The top of a disinfection robot's hood, sprayed and wiped daily. Datum: the arm's slew axis, x right, y ahead. Sheet walls meet its rim, 530 wide from y = 85 to −565, corners cut at 30. It rests on a flange 108 across, whose 76 mm lip stands up through it, with M6 threads at radius 48, at 11.6°, 90° and 168.4°. A housing 320 wide is welded on from y = −324 to −550, and a tank 230 × 150 rises inside it, centred at y = −420. A cable plate at (−188, −35) needs M5 threads 84 × 168 apart; its connectors reach 36 and 70 mm from its middle. Two sensor targets need M5 at radius 121, at 259° and 274°. A 22 mm stop button stands at (−212, −430). Weight so high up is unwelcome. Yearly need: 20.

It is a cover that is held all round and in the middle, so thin sheet will do. I take 1 mm 304, laser-cut flat and welded to the walls. It weighs about 2.1 kg; another 0.5 mm would add 1 kg at the top of the machine.

The large openings leave land for their neighbours. The 77 mm centre hole clears the lip by 0.5 mm all round, so the flange supports the sheet. The tank's well is 296 × 190, which leaves an 11 mm ledge inside the housing's sides. The cable window is 76 × 152, inside the plate's screws. Corners have 8 and 20 mm radii, against cracks.

One millimetre can't hold an M5 thread, so the six holes for cable plate and targets are 6.4 mm, for pressed-in nuts. The three 6.6 mm holes only pass screws into the flange below. The button's hole is 22.3.

CAD program (CadQuery, mm):

```python
"""Deck."""

import math
import cadquery as cq

CLEAR = {3: 3.4, 4: 4.5, 5: 5.5, 6: 6.6}  # clearance holes
CLINCH_HOLE = {3: 4.2, 4: 5.4, 5: 6.4, 6: 8.7}
SLEW = 35
HALF_WIDTH, FRONT, CORNER = 265, 85, 30
REAR = -565
DECK_T = 1
WALL_T = 1
ENTRY_AT = (-188, -35)
ENTRY_SCREWS = (84, 168)
ENTRY_WINDOW = (76, 152)
TARGET_R = 121
TARGET_ANGLES = (259, 274)
STOP_AT = (-212, -430)
BUTTON_HOLE = 22.3
WELL = (296, 190)
WELL_Y = -438
HOUSING_LIP = 76
SLEW_RANGE = [-127, 57]
STOP_R = 48
STOP_PIN = (6, 12)
STOP_HEAD = 10
STOP_REACH = 2 * math.degrees(math.asin((STOP_PIN[0] + STOP_HEAD) / 4 / STOP_R))
DECK_ANGLES = (270 + SLEW + SLEW_RANGE[0] - STOP_REACH, 270 + SLEW + SLEW_RANGE[1] + STOP_REACH, 90)


def polar(radius, degrees):
    return radius * math.cos(math.radians(degrees)), radius * math.sin(math.radians(degrees))


def grid(size, centre=(0, 0)):
    return [(centre[0] + i * size[0] / 2, centre[1] + j * size[1] / 2) for i in (-1, 1) for j in (-1, 1)]


def octagon(half, front, rear, corner):
    """A plan with cut corners, anticlockwise from the right side."""
    return [(half, front - corner), (half - corner, front), (corner - half, front), (-half, front - corner),
            (-half, rear + corner), (corner - half, rear), (half - corner, rear), (half, rear + corner)]


def window(size, centre, radius):
    return (
        cq.Workplane("XY", origin=(centre[0], centre[1], 0))
        .rect(*size)
        .extrude(DECK_T)
        .edges("|Z")
        .fillet(radius)
    )


SHELL_PLAN = octagon(HALF_WIDTH, FRONT, REAR, CORNER)
TARGETS = [polar(TARGET_R, a) for a in TARGET_ANGLES]
DECK_SCREWS = [polar(STOP_R, a) for a in DECK_ANGLES]

deck = (
    cq.Workplane("XY")
    .polyline(SHELL_PLAN)
    .close()
    .extrude(DECK_T)
    .edges("|Z")
    .fillet(2 * WALL_T)
    .cut(window(ENTRY_WINDOW, ENTRY_AT, 8))
    .cut(window(WELL, (0, WELL_Y), 20))
    .faces(">Z")
    .workplane(origin=(0, 0, DECK_T))
    .pushPoints([(0, 0)])
    .hole(HOUSING_LIP + 1)
    .pushPoints(grid(ENTRY_SCREWS, ENTRY_AT) + TARGETS)
    .hole(CLINCH_HOLE[5])
    .pushPoints([STOP_AT])
    .hole(BUTTON_HOLE)
    .pushPoints(DECK_SCREWS)
    .hole(CLEAR[6])
)

result = deck
```
